The motor of a torch lifter stands upright on top of the lifter's housing. This part carries it and closes the housing. Take distances from the motor's axis.

- Motor: 60 square flange, 50 pilot 3 high, four M5 x 20 screws on a 70 circle through a flange 8 thick. It weighs 1.6 kg and gives 3.8 N m at peak.
- The shaft and its coupling, set by this part, must line up with a ball screw below.
- Back plate: from 21 to 33.7 behind the axis, with M6 threads in its top edge, 27.4 behind and 75 to each side.
- Sheet covers: inner faces 100 to each side and 49.1 in front. Their top edges stand 12.7 above the back plate's.
- Sparks and dust must stay out.
- 40 a year.

Alignment comes first, so the motor's pilot sits in a bored 50 mm seat, chamfered at the top, and the screws only clamp. The bore goes right through, which leaves the shaft free.

The plate is 12.7 mm of 6061, so its top is flush with the covers. The motor's screws pass 8 mm of flange and go 12 mm into the plate, over two diameters of thread, so no nuts are needed inside.

It fills the housing's top, 200 mm wide and 82.3 deep, and ends 0.5 mm behind the front cover so that the cover goes on freely. Its rear edge lies flush with the back plate. Two M6 screws, 150 mm apart, hold it there. Against 3.8 N m they see only 3.8 / 0.15 = 25 N each. Their 6.6 mm holes don't locate the plate: it can shift 0.3 mm each way, and the motor's seat with it. So it is set before the coupling and the motor go on: a turned plug that fits both the seat and the ball screw's end holds the plate in line while the two screws are tightened, and is then drawn out.

The model, in OpenSCAD:

```openscad
// Lifter head. The motor's axis stands at x = 0, y = SCREW_Y = -81; the front is toward -y, and z = 0 is the underside.

$fn = 96;

THIN = 1.9;
HALF_SLAB = 12.7;
CLEAR_6 = 6.6;
BEAM_FRONT = -40;
MOTOR_PILOT = 50;
MOTOR_CIRCLE = 70;
LIFTER_HALF = 100;
LIFTER_FACE = BEAM_FRONT - 20;
LIFTER_DEEP = 72;
LIFTER_BACK = LIFTER_FACE + HALF_SLAB;
HEAD_SCREWS = [-75, 75];
SCREW_Y = LIFTER_FACE - 21;
eps = 0.01;

function ring(circle, count, start = 45) =
    [for (k = [0 : count - 1]) let (a = start + 360 * k / count) circle / 2 * [cos(a), sin(a)]];

module outline(x0, x1, y0, y1, r) {
    offset(r) offset(delta = -r)
        translate([x0, y0]) square([x1 - x0, y1 - y0]);
}

// Holes through the slab at points (x, y).
module drill(spots, d) {
    for (s = spots)
        translate([s[0], s[1], -eps]) cylinder(d = d, h = HALF_SLAB + 2 * eps);
}

// A 90 degree countersink, d wide at the top of the slab.
module countersink(spot, d) {
    translate([spot[0], spot[1], HALF_SLAB - d / 2])
        cylinder(r1 = 0, r2 = d / 2 + eps, h = d / 2 + eps);
}

module lifter_head() {
    difference() {
        linear_extrude(HALF_SLAB)
            outline(-LIFTER_HALF, LIFTER_HALF, LIFTER_FACE - LIFTER_DEEP + THIN + 0.5, LIFTER_BACK, 3);
        drill([[0, SCREW_Y]], MOTOR_PILOT);
        countersink([0, SCREW_Y], MOTOR_PILOT + 1);
        drill([for (p = ring(MOTOR_CIRCLE, 4)) [p[0], SCREW_Y + p[1]]], 5);
        drill([for (x = HEAD_SCREWS) [x, LIFTER_FACE + HALF_SLAB / 2]], CLEAR_6);
    }
}

lifter_head();
```
